Round covers mark the elbow joint on a toy robot's arm, one on each side. The joint itself is rigid.

Requirements, measured from the seat's floor:
- The seat is a round recess, 11.7 mm across. Two forearm covers have notches of the same diameter round the cap.
- The wall behind the floor is 2.9 mm thick, because it carries the forearm's bending. A 5.1 mm hole passes it, split along the arm's seam.
- Behind the wall there is room for 8 mm across.
- The cap is put in place before the arm's halves close, and must stay in when picked at.
- All four places on the toy take the same piece, in any rotation.
- Rounded outside; 800,000 a year.

Any rotation must do, so the cap is a plain body of revolution with nothing to line up at the bench. At 800,000 a year that also gives one ABS mould cavity to repeat. It isn't a simple one: the neck is undercut between head and flange, so two slides must close round it in the mould.

The head is 11.4 mm across and 4.4 mm high, and narrows a little toward its face. The outer edge is rounded by 0.7 mm, and the face is dished by a little over 1 mm inside a rim, so it reads as a joint's pin.

The neck is 5 mm across and 3 mm long, to match the thick wall with 0.1 mm of play, and ends in a flange 8 mm across and 1.2 mm thick that the closed arm traps. A 2.6 mm core from the back leaves 1.2 mm walls in the neck and thins the middle of the head.

CAD program (OpenSCAD, mm):

```openscad
// Elbow cap.

$fn = 96;

draft = 1;  // degrees, on walls
elbow_cap_d = 11.4;
elbow_cap_h = 4.4;
cap_neck_d = 5;
cap_flange = [8, 1.2];  // diameter, thickness
elbow_neck = 3;
rim_fillet = 0.7;
eps = 0.01;

r = elbow_cap_d / 2;

// Points of an arc about c, from angle a0 to a1.
function arc(c, radius, a0, a1, steps = 16) =
    [for (i = [0 : steps])
        let (a = a0 + (a1 - a0) * i / steps)
        c + radius * [cos(a), sin(a)]];

// The dished cap, its outer rim rounded.
module cap_body() {
    lean = atan((1 - 0.1) / (elbow_cap_h - 2.2));  // of the upper wall
    rim_center = [r - 1 - rim_fillet * tan((90 - lean) / 2), elbow_cap_h - rim_fillet];

    rotate_extrude()
        polygon(concat(
            [[0, 0], [r, 0], [r - 0.1, 2.2]],
            arc(rim_center, rim_fillet, lean, 90),
            [[r - 2.3, elbow_cap_h], [r - 2.7, elbow_cap_h - 1.4], [0, elbow_cap_h - 1.2]]
        ));
}

// A neck and a flange, which the arm's halves trap.
module cap_stem(neck_l) {
    translate([0, 0, -neck_l - eps])
        cylinder(d = cap_neck_d, h = neck_l + 2 * eps);
    translate([0, 0, -neck_l - cap_flange[1]])
        cylinder(d = cap_flange[0], h = cap_flange[1]);
}

// The blind bore, which narrows by its draft toward the cap.
module cap_core(neck_l) {
    depth = neck_l + cap_flange[1] + 0.8;
    translate([0, 0, 0.8 - depth - eps])
        cylinder(
            r1 = 2.6 / 2 + eps * tan(draft),
            r2 = 2.6 / 2 - depth * tan(draft),
            h = depth + eps
        );
}

difference() {
    union() {
        cap_body();
        cap_stem(elbow_neck);
    }
    cap_core(elbow_neck);
}
```
